This housing carries the spindle of a pellet extruder between a top plate and a feed block whose facing surfaces are 88 mm apart; both have 56 mm centring bores, at least 3.5 mm deep, and four M5 tie screws run between them on a 65 mm circle. Measured down from the plate's underside, two taper roller bearings of 25 x 47 x 15 mm occupy 8 to 23 mm and 66 to 81 mm, seals run on 30 mm at the top and 38 mm at the bottom, and a 6 x 24 mm cross pin at 54 mm must be driven out in service without dismantling the spindle. The melt pushes up with 3.1 kN, a belt pulls 1,900 N sideways 30 mm above the plate's underside, pellet dust surrounds it, and 1,500 are built a year.

The belt pulls above both bearings, so the upper one takes more than the pull itself: 1,900 × 103.5 / 58 = 3,390 N. I want a stiff tube with both seats in line, and turn it from C45 bar.

It is 75 mm across and 88 mm long between faces, with a 3 mm spigot at each end. A 42 mm bore between the 47 mm seats leaves a land 43 mm long. The outer rings press on its two ends, which carries thrust both ways.

Seal seats of 50 mm at each end keep grease in and dust out. The 5.5 mm holes for the tie screws run the full length, drilled from both ends so that they meet in the middle. The screws thus clamp plate, housing and block as one stack.

Two opposite M14 ports at the pin's height serve for grease and for driving the pin through. Nickel plating protects the steel.

The part in build123d (millimetres):

```python
"""Thrust housing. z points up along the spindle's axis: the top plate's underside is at z = 150, the feed block's top at z = 62."""

import math
from typing import NamedTuple
from build123d import *

EDGE = 0.5  # broken edge
PLAY = 0.04
TIGHT = 0.012
PITCH = {3: 0.5, 4: 0.7, 5: 0.8, 6: 1, 8: 1.25, 10: 1.5, 12: 1.75, 14: 1.5, 16: 2, 18: 1.5, 24: 3}  # ISO 261
KEYS = {14: (5, 5, 3), 15: (5, 5, 3), 18: (6, 6, 3.5), 20: (6, 6, 3.5), 25: (8, 7, 4), 32: (10, 8, 5), 35: (10, 6, 3.5), 50: (10, 6, 3.5)}  # DIN 6885: width, height, depth in the shaft; low keys for 35 and 50
BEARINGS = {"6004": (20, 42, 12), "6007": (35, 62, 14), "6201": (12, 32, 10), "61818": (90, 115, 13), "32004": (20, 42, 15), "32005": (25, 47, 15)}
OIL_PLUG = 10
TOP_PLATE = (150, 162)
FEED_Z = (-3, 62)
THRUST_HOUSING = 75
THRUST_PCD = 65
THRUST_SPIGOT = 56
SPINDLE_SEALS = ((38, 50, 7), (30, 50, 7))
X, Y, Z = Vector(1, 0, 0), Vector(0, 1, 0), Vector(0, 0, 1)
CUT = Mode.SUBTRACT


def polar(r, angle):
    return r * math.cos(math.radians(angle)), r * math.sin(math.radians(angle))


def on(way, x=0, y=0, z=0):
    """The plane through a point that looks along a way."""
    return Plane((x, y, z), x_dir=Y if abs(way.X) > 0.99 else X - way * way.X, z_dir=way)


def ring(plane, pcd, angles):
    """Points on a pitch circle: at the angles given, or so many evenly, half a step off the plane's x."""
    angles = [(k + 0.5) * 360 / angles for k in range(angles)] if isinstance(angles, int) else angles
    return [plane.from_local_coords(polar(pcd / 2, a)) for a in angles]


def outline(points):
    """A face through points (x, y) or (x, y, corner radius)."""
    at, corners = [Vector(p[0], p[1]) for p in points], []
    for k, p in enumerate(points):
        back, ahead = (at[k - 1] - at[k]).normalized(), (at[(k + 1) % len(at)] - at[k]).normalized()
        r, half = p[2] if len(p) > 2 else 0, math.radians(back.get_angle(ahead)) / 2
        corners.append([at[k] + back * r / math.tan(half), at[k] + (back + ahead).normalized() * r * (1 / math.sin(half) - 1), at[k] + ahead * r / math.tan(half)] if r else [at[k]])
    edges = []
    for here, there in zip(corners, corners[1:] + corners[:1]):
        edges += [Edge.make_three_point_arc(*here)] if len(here) > 1 else []
        edges += [Edge.make_line(here[-1], there[0])] if (here[-1] - there[0]).length > 1e-6 else []
    return Face(Wire(edges))


def rectangle(x0, y0, x1, y1, r=0):
    return outline([(x0, y0, r), (x1, y0, r), (x1, y1, r), (x0, y1, r)])


def hull(*circles):
    """The face inside a band round circles (x, y, radius), listed anticlockwise."""
    normals = [math.atan2(b[1] - a[1], b[0] - a[0]) - math.acos((a[2] - b[2]) / math.dist(a[:2], b[:2])) for a, b in zip(circles, circles[1:] + circles[:1])]
    rim = lambda c, t: Vector(c[0] + c[2] * math.cos(t), c[1] + c[2] * math.sin(t))
    edges = []
    for k, c in enumerate(circles):
        start, end = normals[k - 1], normals[k]
        edges += [Edge.make_three_point_arc(rim(c, start), rim(c, start + (end - start) % math.tau / 2), rim(c, end)), Edge.make_line(rim(c, end), rim(circles[(k + 1) % len(circles)], end))]
    return Face(Wire(edges))


def lathe(profile, plane=Plane.XY, mode=Mode.ADD):
    """Revolves (radius, height) points about the plane's normal."""
    return revolve(Plane(plane.origin, plane.x_dir, -plane.y_dir) * outline(profile), Axis(plane.origin, plane.z_dir), mode=mode)


def slab(face, plane, start, end, mode=Mode.ADD, taper=0):
    """Extrudes a face from one height over the plane to another."""
    return extrude(plane.offset(start) * face, abs(end - start), dir=plane.z_dir * math.copysign(1, end - start), mode=mode, taper=taper)


def steps(start, *rows, edge=EDGE, inside=False):
    """A turned contour from rows (diameter, end), with its standing edges broken."""
    way, points, z = -1 if inside else 1, [], start
    for k, (d, end) in enumerate(rows):
        for other, at, sign in ((k - 1, z, 1), (k + 1, end, -1)):
            proud = way * (d - rows[other][0]) / 2 if 0 <= other < len(rows) else math.inf
            points += [(d / 2 - way * edge, at), (d / 2, at + sign * edge)][::sign] if edge and proud > edge + 0.3 else [(d / 2, at)]
        z = end
    return points


class Cut(NamedTuple):
    """A machined feature at some points, cut against its way. kind: face, seat, room, hole, ream, sink, tap, or pocket inside circles."""
    kind: str
    way: Vector
    at: list
    d: float
    depth: float = 0
    inner: float = 0  # the diameter that is open already
    top: float = 0  # how far metal may stand over the points
    lead: float = 0
    circles: tuple = ()
    slope: float = 45  # of the lead-in, from the axis
    drilled: float = 0  # the depth of a drilling that goes on behind a thread
    point: float = 140  # of the drill


def oil_port(plane, r, plug, drilled):
    """The thread for a taper plug, so far out along the plane's normal, and the drilling from it into the greased bore."""
    return Cut("tap", plane.z_dir, [plane.offset(r).origin], plug, OIL_PLUG + 3, top=1, drilled=drilled, point=118)


def drill_depth(cut):
    return cut.drilled or cut.depth + (2 * PITCH[cut.d] if cut.kind == "tap" else 1 if cut.kind == "ream" else 0)


def drill_size(cut):
    return round(cut.d - (PITCH[cut.d] if cut.kind == "tap" else 0.2 if cut.kind == "ream" else 0), 2)


def machine(cuts):
    """Takes the machined features out of the part that is being built."""
    for c in cuts.values():
        r, low, point = c.d / 2, -c.depth, 1 / math.tan(math.radians(c.point / 2))
        if c.kind == "pocket":
            tool = Solid.extrude(Pos(0, 0, low) * hull(*c.circles), Z * (c.depth + c.top))
        else:
            core = drill_size(c) / 2
            floor = [(0, -drill_depth(c) - core * point), (core, -drill_depth(c))] + [(core, low), (r, low)] * (c.kind != "hole") if c.kind in ("hole", "tap", "ream") else [(0, low), (r, low)]
            mouth = [(r, -c.lead / math.tan(math.radians(c.slope))), (r + c.lead, 0), (0, 0)] if c.lead else [(r, c.top), (0, c.top)]
            tool = Solid.revolve(Plane.XZ * outline(list(dict.fromkeys(floor + mouth))), 360, Axis.Z)
        add([tool.moved(on(c.way, *p).location) for p in c.at], mode=CUT)


BACKLASH = 0.05


class Turned(NamedTuple):
    """Contours along z, then what is milled or drilled, a keyway in the bore, and teeth (module, number, from, to)."""
    outside: list
    inside: list = []
    cuts: dict = {}
    keyed: int = 0
    teeth: tuple = ()
    backlash: float = BACKLASH


def bored(start, *rows):
    return steps(start, *rows, inside=True)


def hub_keyway(shaft):
    """Width, and reach from the axis."""
    width, height, depth = KEYS[shaft]
    return width, shaft / 2 + height - depth + 0.3


def cut_hub_keyway(shaft, start, end):
    width, reach = hub_keyway(shaft)
    slab(rectangle(0, -width / 2, reach, width / 2), Plane.XY, start, end, CUT)


def flank(module, teeth, radius, backlash=BACKLASH):
    """Half the angle of a 20 degree involute tooth at a radius."""
    involute = lambda a: math.tan(a) - a
    base = module * teeth / 2 * math.cos(math.radians(20))
    return math.degrees((math.pi / 2 - backlash / module) / teeth + involute(math.radians(20)) - involute(math.acos(min(base / radius, 1))))


def cut_teeth(module, teeth, start, end, backlash):
    pitch = module * teeth / 2
    root, low, tip = pitch - 1.25 * module, max(pitch * math.cos(math.radians(20)), pitch - 1.25 * module), pitch + 1.1 * module
    radii = [low + (tip - low) * k / 4 for k in range(5)]
    sides = [[Vector(*polar(r, 180 / teeth + side * (180 / teeth - flank(module, teeth, r, backlash)))) for r in [root] * (low > root) + radii] for side in (-1, 1)]
    gap = Wire([*(Edge.make_spline(s[-5:]) for s in sides), *(Edge.make_line(s[0], s[1]) for s in sides if low > root), Edge.make_line(sides[0][0], sides[1][0]), Edge.make_three_point_arc(sides[0][-1], polar(tip, 180 / teeth), sides[1][-1])])
    tool = Solid.extrude(Pos(0, 0, start - 1) * Face(gap), Z * (end - start + 2))
    add([tool.rotate(Axis.Z, 360 * k / teeth) for k in range(teeth)], mode=CUT)


CROSS_PIN_Z = 96
THRUST_Z = (69, 127)
TAPER_SEAT = BEARINGS["32005"][1] - TIGHT
SEAL_Z = (FEED_Z[1] - 3, TOP_PLATE[0] + 3)  # the ends of the thrust housing, with which its seals lie flush
BEARING_HOUSING = Turned(steps(SEAL_Z[0], (THRUST_SPIGOT - PLAY, FEED_Z[1]), (THRUST_HOUSING, TOP_PLATE[0]), (THRUST_SPIGOT - PLAY, SEAL_Z[1])),
                         bored(SEAL_Z[0], (SPINDLE_SEALS[0][1], SEAL_Z[0] + SPINDLE_SEALS[0][2]), (TAPER_SEAT, THRUST_Z[0] + 15), (42, THRUST_Z[1]), (TAPER_SEAT, SEAL_Z[1] - SPINDLE_SEALS[1][2]), (SPINDLE_SEALS[1][1], SEAL_Z[1])), {
    "holes": Cut("hole", Z, ring(on(Z, z=TOP_PLATE[0]), THRUST_PCD, 4), 5.5, 46), "lower holes": Cut("hole", -Z, ring(on(Z, z=FEED_Z[1]), THRUST_PCD, 4), 5.5, 46),
    **{f"{name} oil port": oil_port(on(way, z=CROSS_PIN_Z), THRUST_HOUSING / 2, 14, 19) for name, way in (("near", Y), ("far", -Y))}})  # for grease, and to drive the cross pin out: the screw then draws out through the barrel
t = BEARING_HOUSING

start, end = t.outside[0][1], t.outside[-1][1]
blind = t.inside and t.inside[-1][0] == 0
with BuildPart() as p:
    lathe(t.outside + [(0, end)] * (blind or not t.inside) + (t.inside[::-1] or [(0, start)]))
    if t.keyed:
        cut_hub_keyway(t.keyed, start, end)
    if t.teeth:
        cut_teeth(*t.teeth, t.backlash)
    machine(t.cuts)

result = p.part
```
